- **Job:** covers a box of 25 upright glass slides, keeps dust out and shows the contents.
- **Datum:** the base's shoulder, 85 x 103 mm for the lid, corner radius 2.5 mm. All heights are above it, plan sizes about its centre.
- **Neck to fit over:** 82.6 x 100.6 mm at the shoulder, leaning in 1° a side, 4.5 mm high, root fillet 0.3 mm. Its long walls can spring.
- **Slides:** tops at 12.8 mm, ends up to 38.8 mm from the middle. They may rise 2 mm at most. An end slide can lean out to 49.6 mm along the box's length and must not be crushed.
- **Box above:** stands on a ring foot 1.2 mm wide and 1.1 mm deep, opening 73.6 x 93.6 mm, corner radius 6.3 mm, sides sloped 15°. It must not slide off. Load 20 N.
- **Grip:** on and off below 10 N, yet holds 1.9 N when new.
- **Height:** 23 mm at most.
- **Care:** soapy water, 70% ethanol; -80 to 70 °C.
- **Output:** 100,000 yearly.

Seeing the slides calls for a clear material, and at this volume polystyrene moulded in a polished tool is the cheap way to get it.

The mouth is rebated 5 mm deep, with 0.25 mm of play round the neck. Four ribs reach 0.17 mm past the neck's face, so the walls spring and grip; the estimate is 5 N to pull off, still to be tested. The ribs run up into the wall above, which leaves no undercut.

From the rebate to the 2 mm wall, a ramp 3 mm high pushes a leaning end slide upright, where a ledge would land on it. Over the slides' ends the ceiling is at 13.9 mm, 1.1 mm above the glass.

A 0.8 mm crown, 73 x 93 mm, locates the foot above and is hollow inside, so the window stays 1.8 mm thick. The central sprue is drilled off in a dimple. The drill's cone would leave only 0.2 mm of panel, so a lens 0.9 mm deep backs it.

The part in CadQuery (millimetres):

```python
"""Lid."""

import cadquery as cq
from math import asin, cos, radians, sin, tan

WIDTH, LENGTH, CORNER_R = 85, 103, 2.5  # outline where base and lid meet
HEIGHT, SHOULDER_Z = 33, 16.5
INNER_R, EDGE_R = 1, 0.8
ROOT_R = 0.4  # inside corners
DRAFT = 1
STEP_DRAFT = 15
CROWN_W, CROWN_L, CROWN_R, CROWN_H, CROWN_BAND = 73, 93, 6, 0.8, 2.5
LID_H, REBATE_H = HEIGHT - SHOULDER_Z - CROWN_H, 5
LID_WALL, PANEL = 2, 1.8
RIM_LEAD, RAMP_H = 0.4, 3  # bevel in the mouth and ramp above the rebate; they right a leaning end slide
DIMPLE_D, DIMPLE_H = 10, 0.3
LENS_D, LENS_H = 13, 0.9  # thickens the panel under the dimple
LENS_R = (LENS_D**2 / 4 + LENS_H**2) / (2 * LENS_H)
SCAR_D, DRILL_POINT = 4.2, 118
SCAR_H = SCAR_D / 2 / tan(radians(DRILL_POINT / 2))
LID_PLAY = 0.25  # a side, on the neck
RIB_PITCH, RIB_W, RIB_GRIP, RIB_LEAD = 60, 2, 0.17, 3  # two friction ribs a side, each pressing with 3 N
SHOULDER = 1.2


def lean(height, angle=DRAFT):
    return height * tan(radians(angle))


def outline(inset=0):
    return (
        cq.Sketch()
        .rect(WIDTH - 2 * inset, LENGTH - 2 * inset)
        .vertices()
        .fillet(max(CORNER_R - inset, INNER_R))
    )


def crown(grow=0):
    return (
        cq.Sketch()
        .rect(CROWN_W + 2 * grow, CROWN_L + 2 * grow)
        .vertices()
        .fillet(CROWN_R + grow)
    )


def make_rib():
    depth = RIB_GRIP + 2 * LID_PLAY
    sections = []
    for z, grip in ((RIM_LEAD, -LID_PLAY), (RIM_LEAD + RIB_LEAD, RIB_GRIP), (REBATE_H + RAMP_H, RIB_GRIP)):
        x = WIDTH / 2 - SHOULDER - grip - lean(z)
        section = cq.Sketch().rect(depth, RIB_W + 2 * lean(z))
        sections.append(section.moved(cq.Location((x + depth / 2, 0, z))))
    return cq.Workplane("XY").placeSketch(*sections).loft(ruled=True)


def fillet_step(body, z):
    """Round the root and the edge of the crown's step that starts at z."""
    x, y = CROWN_W / 2 + 0.1, CROWN_L / 2 + 0.1
    return (
        body.edges(cq.selectors.BoxSelector((-x, -y, z - 0.1), (x, y, z + CROWN_H + 0.1)))
        .filter(lambda e: e.BoundingBox().zlen < CROWN_H / 2)
        .fillet(ROOT_R)
    )


rib = make_rib()
top = LID_H + CROWN_H

# Tray
lid = (
    cq.Workplane("XY")
    .placeSketch(outline())
    .extrude(LID_H, taper=DRAFT)
    .faces(">Z")
    .edges()
    .fillet(EDGE_R)
)

# Room: bevelled mouth, rebate for the neck, ramp and wall
skirt = SHOULDER - LID_PLAY
sections = [
    outline(wall + lean(z)).moved(cq.Location((0, 0, z)))
    for z, wall in ((0, skirt - RIM_LEAD), (RIM_LEAD, skirt), (REBATE_H, skirt),
                    (REBATE_H + RAMP_H, LID_WALL), (LID_H - PANEL, LID_WALL))
]
room = (
    cq.Workplane("XY")
    .placeSketch(*sections)
    .loft(ruled=True)
    .faces(">Z")
    .edges()
    .fillet(ROOT_R)
)
lid = lid.cut(room)

# Four friction ribs
ribs = rib.translate((0, RIB_PITCH / 2, 0)).mirror("XZ", union=True).mirror("YZ", union=True)
lid = lid.union(ribs)

# Crown, hollow from inside
step = cq.Workplane("XY", origin=(0, 0, LID_H)).placeSketch(crown()).extrude(CROWN_H, taper=STEP_DRAFT)
lid = fillet_step(lid.union(step), LID_H)
hollow = (
    cq.Workplane("XY", origin=(0, 0, LID_H - PANEL))
    .placeSketch(crown(-CROWN_BAND))
    .extrude(CROWN_H, taper=STEP_DRAFT)
)
lid = fillet_step(lid.cut(hollow), LID_H - PANEL)

# Gate: a dimple with the sprue's scar sunk in it, and the lens behind it
dimple = cq.Solid.makeCone(
    DIMPLE_D / 2,
    DIMPLE_D / 2 - lean(DIMPLE_H, STEP_DRAFT),
    DIMPLE_H,
    cq.Vector(0, 0, top),
    cq.Vector(0, 0, -1),
)
half = asin(LENS_D / 2 / LENS_R) / 2
lens = (
    cq.Workplane("XZ", origin=(0, 0, top - PANEL))
    .moveTo(0, -LENS_H)
    .threePointArc((LENS_R * sin(half), LENS_R * (1 - cos(half)) - LENS_H), (LENS_D / 2, 0))
    .lineTo(0, 0)
    .close()
    .revolve(360, (0, 0, 0), (0, 1, 0))
)
scar = cq.Solid.makeCone(SCAR_D / 2, 0, SCAR_H, cq.Vector(0, 0, top - DIMPLE_H), cq.Vector(0, 0, -1))
lid = lid.cut(cq.Workplane(obj=dimple)).union(lens).cut(cq.Workplane(obj=scar))

result = lid
```
